- Closes the rear of a one-door wardrobe cabinet and keeps it square while it is carried and stood up.
- Measure from the room floor and the middle of the cabinet's width.
- Two sides, 16 mm thick, have outer faces 365 mm apart. The part lies flat on their rear edges.
- It also lies on the rear edges of a floor panel (90 to 106 mm up), a shelf (1,680 to 1,696 mm) and a top (1,935 to 1,960 mm).
- Nails are 25 mm long, at 150 mm spacing or less.
- A wall stand-off, 20 mm across, passes through on the centre line at 1,895 mm. It must slide freely.
- The inner face is white and seen behind the clothes; the outer faces the wall. Edges should not show from the side.
- 1,000 a year, in a heated bedroom.

Nailed round its edges, a thin sheet works as a shear panel, so stiffness in its own plane is what counts. A 3 mm MDF sheet, white on one side, gives that and leaves more than 21 mm of each nail in the boards behind it.

It is 363 mm wide, 1 mm in from each side's outer face, so a small error doesn't stick out. It runs from 90 mm, level with the floor panel's underside, to 1,956 mm. That covers 21 mm of the top's rear edge, enough to nail into, and stops 4 mm below its upper face.

The sheet lies behind the sides, not between them, so a long edge left bare would be seen from the side as an MDF line 3 mm wide, and the 1 mm inset doesn't hide it. Both long edges, 1,866 mm each, are therefore painted in the sides' colour before the sheet is nailed on, in two coats, as bare MDF soaks up the first. They then blend in, and only the thin line of the joint is left to see.

The saw has to cut it truly square, because the cabinet takes its squareness from this sheet. One 22 mm hole is then bored for the stand-off, with 1 mm to spare all round.

CAD program (FreeCAD, mm):

```python
"""Narrow back, drawn lying flat: y is the height above the room floor, x = 0 the middle of the cabinet's width, z = 0 the white inner face."""

import FreeCAD as App
import Part
from FreeCAD import Vector

HEIGHT = 1960
BOARD = 16
DOOR_W = 364
NARROW = DOOR_W + 1
TOP_T = 25
TOP_Z = HEIGHT - TOP_T
FLOOR_Z = 98
BACK_T = 3
BACK_INSET = 1  # doesn't hide the long edges, so they are painted in the sides' colour
BACK_TOP = HEIGHT - 4
WALL_HOLE_AT = 40
BACK_HOLE = 22
width = NARROW

foot = FLOOR_Z - BOARD / 2
back = Part.makeBox(
    width - 2 * BACK_INSET,
    BACK_TOP - foot,
    BACK_T,
    Vector(-width / 2 + BACK_INSET, foot, -BACK_T),
)
hole = Part.makeCylinder(BACK_HOLE / 2, BACK_T, Vector(0, TOP_Z - WALL_HOLE_AT, -BACK_T))
result = back.cut(hole)
Part.show(result)
```
